Inside a grinder's steel frame a low table carries the upright plate that holds the belt units, and a partition beside it.

Zero is the rear edge of the frame (x, forward) and the inner face of its side posts (y, away from them).

- Support at one height: two legs of 120 mm square tube, centred at x = 60 and 755, from y = 173 to 293; between them an 80 mm square rail, from y = 213 to 293.
- The inner posts' faces close the side at y = 0.
- On top stand a 10 mm plate, 810 mm long, against the posts (about 90 kg), and another, 508 mm long, at y = 258 to 268 (about 40 kg).
- A flat sheet closes the frame's rear at x = 0, so nothing may stand out there.
- Grinding dust, some vibration.
- Quantity 100 a year.

All neighbours are flat steel, and the table must join them rigidly, so it is a plain laser-cut plate of S235 that is welded in.

It is 835 × 303 mm. The rear edge is flush with the frame, which leaves the closing sheet flat. At the front it stands 20 mm past the leg, and on the free side 10 mm past both legs. These ledges give the fillet welds to the legs a place to sit.

The thickness is 10 mm, the same as the two upright plates, so both sides of a weld between them heat alike. The 40 kg plate stands right over the rail and hardly bends the table. The 90 kg one stands along the posts and is welded to them as well.

The plate weighs about 20 kg, and one person can place it.

The model, in OpenSCAD:

```openscad
// Table top. The brief's zero is at x = -2180, y = 573 here, and its y runs toward -y; the underside is at z = 0.

$fn = 96;

DRIVE_Y = [705, -620];
DRIVE_PLATE_T = 12;
POST = 120;
POSTS_X = [-1425, -2120];
FLOOR_T = 10;
FRAME_X = [POSTS_X[1] - POST / 2, POSTS_X[0] + POST / 2];
BACK_PLATE_T = 10;
TABLE_Y = 280;
BACK_PLATE_Y = DRIVE_Y[0] - DRIVE_PLATE_T - POST - BACK_PLATE_T;

module oblong(u0, u1, v0, v1, r) {
    offset(r = r)
        offset(delta = -r)
            translate([u0, v0])
                square([u1 - u0, v1 - v0]);
}

thickness = FLOOR_T;

linear_extrude(height = thickness)
    oblong(FRAME_X[0], -1345, TABLE_Y - 10, BACK_PLATE_Y + BACK_PLATE_T, 5);
```
